Eight signal lamps on the outside of a factory vehicle show its state, so 480 housings are needed a year, to a pattern that may still change. Each holds a circuit board 226 x 22 x 1.6 mm with LEDs on its front, a plug on its back and two 3.2 mm holes 215 mm apart, and a clear cover 3 mm thick in front of them. It sits on a flat, painted 4 mm steel wall, with a 20 mm hole behind its middle for the plug. The nearest stop button's rim ends 22 mm below the lamp's middle, and the wall's top edge is at least 70 mm above it. The lamp gets knocked by passing trolleys and wiped clean of paper dust; nothing should catch a sleeve.

Knocks rule out a thin shell, and 480 a year with changes to come don't pay for a mould. I mill it from 6061 bar and anodise it black. It is a rounded bar of 270 x 30 x 12 mm with a 2 mm bevel round the front, so sleeves and trolleys slide off.

Three pockets step in from behind. The board lies in the first, 228 x 24 mm and 4.5 mm deep, which leaves 2.9 mm between its back and the wall. The cover goes into the second, 202 x 18 mm, and is glued against a 2 mm lip. The third is the 196 x 14 mm window. Only glue holds the cover against a push from outside, but it lies 2 mm behind the front, where a trolley's flat side can't reach it.

Two blind M3 threads hold the board without piercing the front. Two M4 screws 246 mm apart, beyond the pockets, hold the lamp.

CAD program (CadQuery, mm):

```python
"""Lamp housing."""

import math
import cadquery as cq

CLEAR = {3: 3.4, 4: 4.5, 5: 5.5, 6: 6.6, 8: 9, 10: 11, 12: 13.5, 16: 17.5}  # clearance holes
LAMP = (270, 30)
LAMP_T = 12
LAMP_PITCH = 246
LAMP_WINDOW = (196, 14, 3.5)
LENS = (202, 18, 3.5)
LAMP_LIP = 2
LAMP_BOARD = (226, 22, 3)
LAMP_BOARD_PITCH = 215
LAMP_LEDGE = 4.5
LAMP_SCREW_IN = 3.5
LAMP_POCKETS = [((LAMP_BOARD[0] + 2, LAMP_BOARD[1] + 2, LENS[2]), LAMP_LEDGE), (LENS, LAMP_T - LAMP_LIP), (LAMP_WINDOW, LAMP_T)]
RIM_BEVEL = 2
PITCH = {3: 0.5, 4: 0.7, 5: 0.8, 6: 1, 8: 1.25, 10: 1.5, 12: 1.75, 16: 2}


def pair(pitch, x=0, y=0):
    return [(x - pitch / 2, y), (x + pitch / 2, y)]


def lathe_section(*points):
    """Half section of a turned piece, as radius and height."""
    return cq.Workplane("XZ").polyline(points).close()


def drill_point(diameter):
    return diameter / 2 / math.tan(math.radians(70))


def tap_depths(size, engaged):
    """How deep a blind hole is tapped and drilled for a screw that reaches in so far."""
    return engaged + 2 * PITCH[size], engaged + 4 * PITCH[size]


def blind_thread(size, engaged):
    """Half section of a blind tapped hole whose mouth lies on z = 0."""
    tapped, drilled = tap_depths(size, engaged)
    core = round(size - PITCH[size], 1)
    return lathe_section((0, 0), (0, -drilled - drill_point(core)), (core / 2, -drilled), (core / 2, -tapped), (size / 2, -tapped), (size / 2, 0))


def tapped_hole(size, engaged):
    return blind_thread(size, engaged).revolve(360, (0, 0), (0, 1))


housing = (
    cq.Workplane("XY")
    .slot2D(*LAMP)
    .extrude(LAMP_T)
    .faces(">Z")
    .edges()
    .chamfer(RIM_BEVEL)
)

for (length, width, radius), depth in LAMP_POCKETS:
    pocket = (
        cq.Workplane("XY")
        .box(length, width, depth, centered=(True, True, False))
        .edges("|Z")
        .fillet(radius)
    )
    housing = housing.cut(pocket)

housing = housing.cut(
    cq.Workplane("XY").pushPoints(pair(LAMP_PITCH)).circle(CLEAR[4] / 2).extrude(LAMP_T)
)

board_hole = tapped_hole(3, LAMP_SCREW_IN).rotate((0, 0, 0), (1, 0, 0), 180)
for x, y in pair(LAMP_BOARD_PITCH):
    housing = housing.cut(board_hole.translate((x, y, LAMP_LEDGE)))

result = housing
```
